A robot's drive wheel turns on a fixed axle, and this piece holds that axle up against a suspension arm. It must stop the axle from turning and from tilting.

Heights are from the axle's centre. The axle is 20 mm round with two flats 16 mm apart, top and bottom. The arm above is 38 mm wide along the axle. Its underside lies 5 mm up, with a groove 3 mm deep for the upper flat, and it has four M6 threads, 14 mm deep, at 32 mm across the axle by 22 mm along it.

The piece hangs through a slot in the base plate, 74 mm long across the axle. Keep within 30 mm below the centre.

Loads: 30 N m of motor reaction about the axle, and 560 N on the wheel, 56 mm outside the arm's face. It gets wet. The wheel must come off from below. 120 a year.

The clamp must squeeze the flats and nothing else. I mill it from 6061-T6 bar, groove first, then turn it over for the screw heads.

The block is 54 × 38 × 27 mm. Its groove is 20.1 mm wide, so the round sides locate the axle, and its floor bears on the lower flat. The top face stops 1 mm short of the arm. Without that gap the two blocks could meet before the axle is tight.

Four M6 screws at about 5 kN each press with 20 kN. A flat is 12 mm wide, so it would roll out only at 20 kN × 12 mm = 240 N m, eight times the motor's peak.

Under the axle 15 mm of metal remain to carry the load between the screw rows. The heads sink into counterbores 7 mm deep, reached with a key from below. The underside ends 23 mm below the axle.

The model, in CadQuery:

```python
"""Axle clamp. Stands a gap short of the suspension arm, so that its screws squeeze the axle's flats."""

import cadquery as cq

CLEAR = {3: 3.4, 4: 4.5, 5: 5.5, 6: 6.6, 8: 9}  # clearance holes, ISO 273 medium
TAIL_W = 38
ROCKER_R = 4
GROOVE_W, GROOVE_DEPTH = 20.1, 3
CLAMP_L = 54
CLAMP_H = 27
CLAMP_GAP = 1
CLAMP_SCREWS = (32, 22)
CLAMP_COUNTERBORE = (11, 7)
AXLE_AF = 16
CLAMP_Z = AXLE_AF / 2 - GROOVE_DEPTH - CLAMP_GAP - CLAMP_H

clamp = (
    cq.Workplane("XY", origin=(0, 0, CLAMP_Z))
    .rect(CLAMP_L, TAIL_W)
    .extrude(CLAMP_H)
    .edges("|Z")
    .fillet(ROCKER_R)
    .cut(cq.Workplane("XY").box(GROOVE_W, TAIL_W, AXLE_AF))
    .faces("<Z")
    .workplane(origin=(0, 0, CLAMP_Z))
    .rarray(*CLAMP_SCREWS, 2, 2)
    .cboreHole(CLEAR[6], *CLAMP_COUNTERBORE)
)

result = clamp
```
